- Ends the upward swing of a furnace door by catching the edge of a lifting arm, one post on each side; 3,000 a year.
- Datum: the wall's outer face.
- Fixing: an M5 stud that stands 5.5 mm out of the wall, with a short plain neck at its root.
- The arm is 3 mm thick and swings parallel to the wall, 0.7 to 3.7 mm from it. Its edge must meet the post 4.75 mm from the stud's axis, however far round the post ends up when tight.
- Load: about 70 N sideways when the user pulls the open door upward, with light knocks.
- It is tightened from outside with a spanner, before the arm goes on.
- With the door open, a door spring 20 mm across passes over the post; its coils come to 10 mm from the wall. An outer panel stands 45.5 mm from the wall. The air is warm and dry.

A plain hexagon would stop the arm at a different angle each time, depending on where the thread tightens. So the part that the arm meets is round: 9.5 mm across and 5 mm long, which covers the arm's path from 0.7 to 3.7 mm with room to spare.

The spanner's hexagon, 10 mm across flats and 3 mm high, sits outside that, 1.3 mm beyond the arm's outer face. The whole post is only 8 mm tall, which leaves 2 mm under the door spring's coils; the spring's hooks must hang far enough out to keep that gap. The sideways load acts where the arm runs, at most 3.7 mm from the wall.

The M5 thread runs right through. A relief of 5.2 mm by 1 mm at the foot clears the stud's plain neck, so the post seats flat on the wall. I turn it from hexagon bar in stainless 303; the spanner flats are then the bar's own.

The model, in CadQuery:

```python
"""Stop post."""

import math

import cadquery as cq

STUD_RELIEF = (5.2, 1)
POST_HEX = 10
STOP_D = 9.5
STOP_L = (5, 8)


def stud_relief():
    return cq.Workplane("XY").circle(STUD_RELIEF[0] / 2).extrude(STUD_RELIEF[1])


hex_head = (
    cq.Workplane("XY", origin=(0, 0, STOP_L[0]))
    .polygon(6, POST_HEX / math.cos(math.pi / 6))
    .extrude(STOP_L[1] - STOP_L[0])
)

post = (
    cq.Workplane("XY")
    .circle(STOP_D / 2)
    .extrude(STOP_L[0])
    .union(hex_head)
    .faces(">Z")
    .workplane()
    .hole(5)
    .cut(stud_relief())
)

result = post
```
